This piece is the floor on which a drone's exchangeable battery lands. Datum: centre of the battery's footprint, at the height of the two sills that carry the floor.

- Battery: 15.5 kg, rigid, 236 mm wide and 168 mm deep, with upright corners of 12 mm radius. Up the middle of each side runs a guide groove, 53 mm wide and 7.4 mm deep at the underside. Its underside must sit 12 mm above the sills, where its plug is fully home.
- Sills: flat metal, one along each side, from 97 to 118 mm off the middle and 170 mm long.
- Screws come up through the sills at 106 mm either side, 69 mm ahead and behind.
- Side supports rise just outside 118 mm.
- Set down by hand many times a day; a hard landing presses with 760 N.
- Rain, mud and spray residue must not collect on it.
- Yearly need: 2,000.

Between sill and battery there are 12 mm to fill over a large area, and solid plate would be heavy. I mould a shallow upside-down pan in PA6-GF30, which takes repeated bumps without denting or scratching the battery.

It measures 236 × 174 mm. The top is a flat 2.5 mm skin without a lip, so water and mud run off. Below it are 3 mm outer walls, ribs every 14 mm and two cross ribs, which back the skin when a battery is set down on one corner.

The battery is as wide as the tray, so its weight goes straight down the side walls to the sills: beside the guide groove and between the rounded corners about 90 mm of each wall bear, and 760 N on two walls of 3 × 90 mm is 1.4 MPa, which is little for PA6-GF30.

Four bosses stand over the sill holes, with 3.4 mm pilots for 4.2 mm tapping screws. That saves inserts and nuts. Everything opens downward, and all but the short, straight pilots has draft, so a plain two-part mould is enough.

CAD program (build123d, mm):

```python
"""Battery tray."""

from functools import cache
from build123d import *

BOTH = (1, -1)
BATTERY = (236, 168, 326)
BATTERY_Y = 461
BATTERY_Z = 414
CRADLE_X = 122
CRADLE_T = 4
CRADLE_FOOT = 398
TRAY_SCREWS_Y = (392, 530)
SUB = Mode.SUBTRACT
Z = Vector(0, 0, 1)


def outline(points, r=0):
    """A sketch through (u, v) or (u, v, corner radius)."""
    area = sum(a[0] * b[1] - a[1] * b[0] for a, b in zip(points, [*points[1:], points[0]]))
    points = list(points) if area > 0 else list(points)[::-1]
    with BuildSketch() as s:
        Polygon(*[p[:2] for p in points], align=None)
        for p in points:
            if radius := p[2] if len(p) > 2 else r:
                fillet(s.vertices().sort_by_distance((*p[:2], 0))[0], radius)
    return s.sketch


def box(u0, u1, v0, v1, r=0):
    return outline([(u0, v0), (u1, v0), (u1, v1), (u0, v1)], r)


def discs(d, *places):
    with BuildSketch() as s:
        with Locations(*(places or [(0, 0)])):
            Circle(d / 2)
    return s.sketch


def prism(axis, sketch, start, end, draft=0, mode=Mode.ADD, at=Location()):
    """Extrudes a sketch, or several, along x (drawn in y, z), y (x, z) or z (x, y). It narrows from start to end by the draft."""
    plane, way = {"x": (Plane.YZ, 1), "y": (Plane.XZ, -1), "z": (Plane.XY, 1)}[axis]
    faces = [face for one in (sketch if isinstance(sketch, list) else [sketch]) for face in one.faces()]
    solids = [Solid.extrude_taper(face, Z * abs(end - start), draft) if draft else Solid.extrude(face, Z * abs(end - start)) for face in faces]
    if (end - start) * way < 0:
        solids = [solid.mirror(Plane.XY) for solid in solids]
    add([place * plane.offset(start * way).location * solid for place in (at if isinstance(at, list) else [at]) for solid in solids], mode=mode)


TRAY_SCREW_X = 106
TRAY_FOOT = CRADLE_FOOT + CRADLE_T


@cache
def make_battery_tray():
    """Its origin lies under the battery's middle, on the cradle's sills."""
    w, d, floor = CRADLE_X - CRADLE_T, BATTERY[1] / 2 + 3, BATTERY_Z - TRAY_FOOT
    seats = [(side * TRAY_SCREW_X, y - BATTERY_Y) for side in BOTH for y in TRAY_SCREWS_Y]
    with BuildPart() as p:
        prism("z", box(-w, w, -d, d, 4), floor, 0, 1.5)
        prism("z", box(-w + 3, w - 3, -d + 3, d - 3, 2), 0, floor - 2.5, 1.5, SUB)
        prism("z", [box(x - 1.1, x + 1.1, -d + 2, d - 2) for x in range(-91, 92, 14)], floor - 2, 0, 1)
        prism("z", [box(-w + 2, w - 2, y - 1.1, y + 1.1) for y in (-30, 30)], floor - 2, 3, 1)
        prism("z", discs(8.5, *seats), floor - 2, 0, 1)
        prism("z", discs(3.4, *seats), 0, floor - 2, mode=SUB)
    return p.part


result = make_battery_tray()
```
